Design the upper body of a small turbomolecular pump: it holds the vacuum, the stator stack and the top bearing's carrier. Heights are from its joint with the base.
- Base: spigot Ø123.9 up to 12, with a 3 mm O-ring in a groove of root Ø119.4, centred at 5. Outline Ø159.5 with flats 145 apart. Four M6 screws come from below on radius 74.5, at the corners, and reach 13 in.
- Stator rings: Ø123.9 up to 42.5, Ø111.9 from there to 105.1. A 2.5 mm O-ring on top must be squeezed to 1.9.
- Bearing carrier: rim Ø106.1, from 114 to 120, shrunk in from below against a stop.
- Inlet: DN100 ISO-K, face at 128.5, held by claws.
- Vent valve: G1/8 with a 10 × 1.5 face O-ring, at a corner, 45.5 up, opening into the space above the Ø123.9 rings.

Loads: 1 bar from outside, and 650 N·m if the rotor jams. 1,500 a year.

The bores must line up, and the wall must not leak. So I turn it from wrought 6061-T6, with the bores in one chucking, then mill the flats.

From below, the bores step down: Ø124 to height 49, Ø112 to 107, Ø106 to 120, then the Ø100 throat. The step at 107 squeezes the stack's O-ring to 1.9, and the one at 120 stops the carrier. A lead-in from Ø125.6 saves the base's O-ring.

The neck is Ø119, with a wall of 3.5 that thins to 3.0 at height 107. A jam puts 650,000 / (2π × 57.5² × 3.0) = 10 MPa of shear on it there, and air pressure adds about 2 MPa. The skirt stays thick, as it takes the M6 threads, 15 deep, and the G1/8 port.

The flange is Ø130 × 12 with a claw groove 2 deep. A 3 mm hole leads the vent air inside.

The part in CadQuery (millimetres):

```python
"""Envelope. Here z = 0 is the pump's underside; the joint with the base is at z = 61 (SEAM)."""

from math import cos, radians, sin
import cadquery as cq

M6 = (6, 1)
G18 = (9.728, 0.907)
SEAL_DEPTH = 1.15
EDGE_BREAK = 0.3  # on edges that a hand meets
HEIGHT, SEAM, BODY_D, FLATS, NECK_D = 189.5, 61, 159.5, 145, 119
SKIRT_TOP, SHOULDER_D, SHOULDER_Z, NECK_Z, NECK_TOP = 114, 141, 129.5, 131.5, 166
BOLT_R = 74.5
BOLT_DEPTH = 15
CORNERS = (45, 135, 225, 315)
FLANGE_D, FLANGE_Z, RECESS_D, RECESS_Z, THROAT_D = 130, HEIGHT - 12, 102, HEIGHT - 4.5, 100
CLAW_IN, CLAW_OUT, CLAW_DEPTH, RIM_GROOVE, RIM_GROOVE_Z = 115, 125, 2, 3, HEIGHT - 6
VENT_ANGLE, VENT_R, VENT_Z, VENT_WAY = -45, 79, 106.5, (3, 18)
GAS_SEAL_D = 13.5
GAS_DEPTH = 10
STACK_D = 112
STACK_TOP = 168
BORE_D = 124
BORE_TOP = 110
SPIDER_D = 106
SPIDER_RIM_TOP = 181
ENVELOPE_OUT = [(BODY_D, SEAM, -0.6), (BODY_D, SKIRT_TOP), (SHOULDER_D, SHOULDER_Z, 2), (NECK_D, NECK_Z, 2.5),
                (NECK_D, NECK_TOP), (CLAW_IN, FLANGE_Z - 3), (CLAW_IN, FLANGE_Z), (FLANGE_D, FLANGE_Z, -EDGE_BREAK), (FLANGE_D, HEIGHT, -0.5)]
ENVELOPE_IN = [(BORE_D + 1.6, SEAM), (BORE_D, SEAM + 2), (BORE_D, BORE_TOP), (STACK_D, BORE_TOP, -1), (STACK_D, STACK_TOP),
               (SPIDER_D, STACK_TOP, -0.3), (SPIDER_D, SPIDER_RIM_TOP), (THROAT_D, SPIDER_RIM_TOP), (THROAT_D, RECESS_Z, -EDGE_BREAK),
               (RECESS_D, RECESS_Z), (RECESS_D, HEIGHT, -0.3)]
CLAW_GROOVE = [(CLAW_IN, FLANGE_Z), (CLAW_OUT + 2 * EDGE_BREAK, FLANGE_Z), (CLAW_OUT, FLANGE_Z + EDGE_BREAK),
               (CLAW_OUT, FLANGE_Z + CLAW_DEPTH, 1.5), (CLAW_IN, FLANGE_Z + CLAW_DEPTH, 1.5)]


def radial(angle, r, z):
    """A place on the side of the pump: z points inward."""
    x, y = polar(1, angle)
    return cq.Workplane(cq.Plane(origin=(r * x, r * y, z), xDir=(-y, x, 0), normal=(-x, -y, 0)))


def polar(r, angle):
    return r * cos(radians(angle)), r * sin(radians(angle))


def turned(outline):
    """Revolves an outline."""
    points = [(d / 2, z) for d, z, *_ in outline]
    half = cq.Sketch().polygon(points + points[:1])
    for d, z, size in (point for point in outline if len(point) == 3):
        corner = half.reset().vertices(cq.selectors.NearestToPointSelector((d / 2, z, 0)))
        half = corner.fillet(size) if size > 0 else corner.chamfer(-size)
    return cq.Workplane("XZ").placeSketch(half.reset()).revolve(360, (0, 0, 0), (0, 1, 0))


def bore(places, d, depth):
    return places.circle(d / 2).extrude(depth)


def core_size(thread):
    return round(thread[0] - thread[1], 1)


def tapped(places, thread, depth):
    return bore(places, thread[0], depth).union(bore(places, core_size(thread), depth + 3 * thread[1]))


def gas_port(place, d, reach):
    return (
        bore(place, GAS_SEAL_D, SEAL_DEPTH)
        .union(tapped(place, G18, GAS_DEPTH))
        .union(bore(place, d, reach))
    )


part = turned(ENVELOPE_OUT + ENVELOPE_IN[::-1]).cut(turned(CLAW_GROOVE))

rim_groove = (
    cq.Workplane("XZ")
    .moveTo(FLANGE_D / 2, RIM_GROOVE_Z)
    .circle(RIM_GROOVE / 2)
    .revolve(360, (0, 0, 0), (0, 1, 0))
)
part = (
    part.cut(rim_groove)
    .edges("%CIRCLE")
    .filter(lambda e: abs(e.radius() - FLANGE_D / 2) < 0.01 and abs(e.Center().z - RIM_GROOVE_Z) < RIM_GROOVE)
    .chamfer(EDGE_BREAK)
)
part = part.intersect(cq.Workplane("XY").box(FLATS, FLATS, HEIGHT, centered=(True, True, False)))

vent = radial(VENT_ANGLE, VENT_R, VENT_Z)
part = part.cut(vent.rect(40, HEIGHT).extrude(-5)).cut(gas_port(vent, *VENT_WAY))

bolts = cq.Workplane("XY", origin=(0, 0, SEAM)).pushPoints([polar(BOLT_R, angle) for angle in CORNERS])
part = part.cut(tapped(bolts, M6, BOLT_DEPTH))

result = part
```
